- The removable roof of a drone's fuselage. Datum: middle of the channel below it, at its underside; y rearward, z up.
- Channel: 66 mm wide, 1.5 mm sheet, rim at z 35.5, ends at y ±149. The nose's top runs 11 mm further forward, rounded in plan.
- Screw bosses end at z 35.5: x ±29 at y −81, −18, 45 and 108; x ±17 at y −152.5.
- The battery deck stands up between the bosses to z 40.5, from y −34 to 111. It is 50.4 mm wide, and 51.8 mm at y −14.5 to 19.5 and 68 to 102.
- Wires lie over it up to z 44, from y −58 to 113; behind y 40 they keep within 6 mm of the middle. Cable ties at y −24 and 58 reach z 45.
- Rubber seals, 28 mm wide, stand inside the walls at y ±130 with their tops at z 37.3. Press them down 0.3 mm.
- Satellite aerial on top: 60 mm disc, centre y 147, underside z 46.6, M2.5 threads at x ±18, y 139, cable at y 141.
- The tail behind y 149 has slots at x ±28, y 146 for something to hold its top.
- Longest plastic part: 330 mm. Drizzle; 100 a year.

At 309 mm from brow to rear edge this fits the 330 mm limit, and it is printed standing on end in PA12, then painted. A mould of this size would never pay at 100 a year.

The wall is 1.6 mm. The crown rises 17.5 mm above the rim near the front and falls to 10.4 mm at the rear. Over the rear cable tie the inside is still at about z 47, which clears it by 2 mm. The tightest place over the wires is at y 113, where the inside is at about z 44.5 and the wires clear by only 0.5 mm.

Ten screws pull it down through solid bosses, with their heads sunk to 3.5 mm above the rim. Four thin lips drop inside the channel and centre it. They leave 0.3 mm of play to each side, and the bosses stand 0.6 mm off the deck's flanks, so these stay clear. The two bosses at y −18 end only 0.3 mm ahead of the deck's wider part, which reaches 0.1 mm behind them, and may rub there: see that the first print drops in freely. Ledges over the tube seals end at z 37.0, which gives the 0.3 mm squeeze. Two tabs, 5 × 2 mm and 3 mm deep, enter the tail's slots and hold its top.

The aerial sits on a flat round pad that continues onto the tail. Its two screws come from below, and an 8 mm hole passes its cable.

CAD program (build123d, mm):

```python
"""Cover."""

import math
from build123d import *

UP = (Align.CENTER, Align.CENTER, Align.MIN)
DOWN = (Align.CENTER, Align.CENTER, Align.MAX)
SIDES = (-1, 1)
LEAD_IN = 0.5
CLEAR_M25 = 2.9
CLEAR_TAPPING = 2.5
FRAME_Z = 147
CROSS_Y = 130
BODY_Z, BODY_HALF, BODY_END, RIM = 123, 33, 149, 35.5
SHEET = 1.5
SHELL = 1.6
TUBE_Z = FRAME_Z - BODY_Z
SEAL_W = 28
SEAL_T = 1.5
SEAL_TOP = 13.3
SEAL_SQUEEZE = 0.3
COVER_BOSS = 6.4
COVER_HALF, BROW = 33.5, 11
COVER_ROWS = [(-BODY_END, 7.5, 2.3), (-130, 12.5, 2.5), (-105, 16, 2.7), (-72, 17.5, 2.8), (-38, 17.3, 2.8), (0, 16.3, 2.8), (35, 14.8, 2.9), (68, 13, 3.2), (97, 11.3, 3.7),
              (124, 10.4, 4.4), (BODY_END, 10.4, 4.6)]
COVER_SCREWS = [(s * 29, y) for s in SIDES for y in (-81, -18, 45, 108)]
BROW_SCREWS = [(s * 17, -152.5) for s in SIDES]
COVER_SEAT, COVER_LIPS = 39, (-102, 92)
TAB_AT = (28, 146)
TAB_W = 5
TAB_T = 2
TAB_H = 3
GPS_D = 60
GPS_Y = 147
GPS_Z = 46.6
GPS_PAD = 3
GPS_SCREWS, GPS_LEAD_Y = ((-18, -8), (18, -8)), 141


def arch(half, high, n, share=1.0):
    """A superelliptic arch from (half, 0) over (0, high): n = 2 is an ellipse, more is fuller."""
    count = round(16 * share)
    turns = [k * math.pi / 16 for k in range(count + 1)]
    reach = [(abs(math.cos(t)) ** n + abs(math.sin(t)) ** n) ** (-1 / n) for t in turns]
    points = [Vector(half * r * math.cos(t), high * r * math.sin(t)) for t, r in zip(turns, reach)]
    return Edge.make_spline(points, [Vector(0, high * math.pi), Vector(0, -high * math.pi) if share == 1 else Vector(-half * math.pi, 0)], parameters=[k / 16 for k in range(count + 1)], scale=False)


def arch_face(plane, half, high, n, below=0.0, share=1.0):
    curve = arch(half, high, n, share)
    start, end = curve @ 0, curve @ 1
    corners = [end, Vector(end.X, -below), Vector(start.X, -below), start]
    return plane * Face(Wire([curve, *[Edge.make_line(a, b) for a, b in zip(corners, corners[1:]) if (a - b).length > 1e-6]]))


def across(y):
    return Plane((0, y, RIM), x_dir=(1, 0, 0), z_dir=(0, -1, 0))


def aerial_pad(keep):
    """The seat of the satellite aerial, which cover and tail share."""
    with BuildPart() as pad:
        with Locations((0, GPS_Y, GPS_Z)):
            Cylinder(GPS_D / 2 - 1.5, GPS_PAD, align=DOWN)
        split(bisect_by=across(BODY_END), keep=keep)
    return pad.part


def cover_form(wall):
    """The cover's outer body, or with a wall the room inside it: a brow and the long crown."""
    half, below = COVER_HALF - wall, wall / 2
    _, brow_high, brow_n = COVER_ROWS[0]
    brow = [(math.sin(math.radians(a)), math.cos(math.radians(a))) for a in (0, 15, 30, 45, 58, 70, 80)]
    with BuildPart() as form:
        loft([arch_face(across(y), half, high - wall, n, below) for y, high, n in COVER_ROWS])
        loft([arch_face(across(-BODY_END - (BROW - 1.5 * wall) * s), half * c, (brow_high - wall) * c, brow_n, below) for s, c in brow])
    return form.part


outer, inner, pad = cover_form(0), cover_form(SHELL), aerial_pad(Keep.TOP)
with BuildPart() as room:
    add(inner)
    with Locations(*[(x + math.copysign(2, x), y, RIM) for x, y in COVER_SCREWS]):  # screw bosses
        Box(COVER_BOSS + 4, COVER_BOSS, RIM, mode=Mode.SUBTRACT)
    with Locations(*[(x, y - 4, RIM) for x, y in BROW_SCREWS]):
        Box(COVER_BOSS + 2, COVER_BOSS + 10, RIM, mode=Mode.SUBTRACT)
    with Locations(*[(s * BODY_HALF, y, RIM) for s in SIDES for y in COVER_LIPS]):
        Box(6, 12, RIM, mode=Mode.SUBTRACT)
    with Locations(*[(s * (TAB_AT[0] + TAB_W / 2), TAB_AT[1], RIM) for s in SIDES]):
        Box(2 * TAB_W, TAB_T, RIM, mode=Mode.SUBTRACT)
    with Locations(*[(s * BODY_HALF, e * CROSS_Y, TUBE_Z + SEAL_TOP - SEAL_SQUEEZE) for s in SIDES for e in SIDES]):  # ledges that press on the tube seals
        Box(2 * (SHEET + SEAL_T + LEAD_IN), SEAL_W, RIM, align=UP, mode=Mode.SUBTRACT)
with BuildPart() as cover:
    add(outer)
    add(room.part, mode=Mode.SUBTRACT)
    with Locations(*[(s * TAB_AT[0], TAB_AT[1], RIM) for s in SIDES]):
        Box(TAB_W, TAB_T, TAB_H, align=DOWN)
    chamfer(cover.edges().filter_by(Axis.X).group_by(Axis.Z)[0], LEAD_IN)
    with Locations(*[(s * (BODY_HALF - SHEET - 0.9), y, RIM) for s in SIDES for y in COVER_LIPS]):  # lips that centre it in the channel
        Box(1.2, 12, 2, align=DOWN)
    add(pad)
    with Locations(*[(x, GPS_Y + y, GPS_Z) for x, y in GPS_SCREWS]):
        Cylinder(CLEAR_M25 / 2, 3 * GPS_PAD, mode=Mode.SUBTRACT)
    with Locations((0, GPS_LEAD_Y, GPS_Z)):
        Cylinder(4, 3 * GPS_PAD, mode=Mode.SUBTRACT)
    for spots, d in ((COVER_SCREWS, 4.6), (BROW_SCREWS, 5.6)):
        with Locations(*[(x, y, COVER_SEAT) for x, y in spots]):
            Cylinder(CLEAR_TAPPING / 2, RIM, mode=Mode.SUBTRACT)
            Cylinder(d / 2, RIM, align=UP, mode=Mode.SUBTRACT)

result = cover.part
```
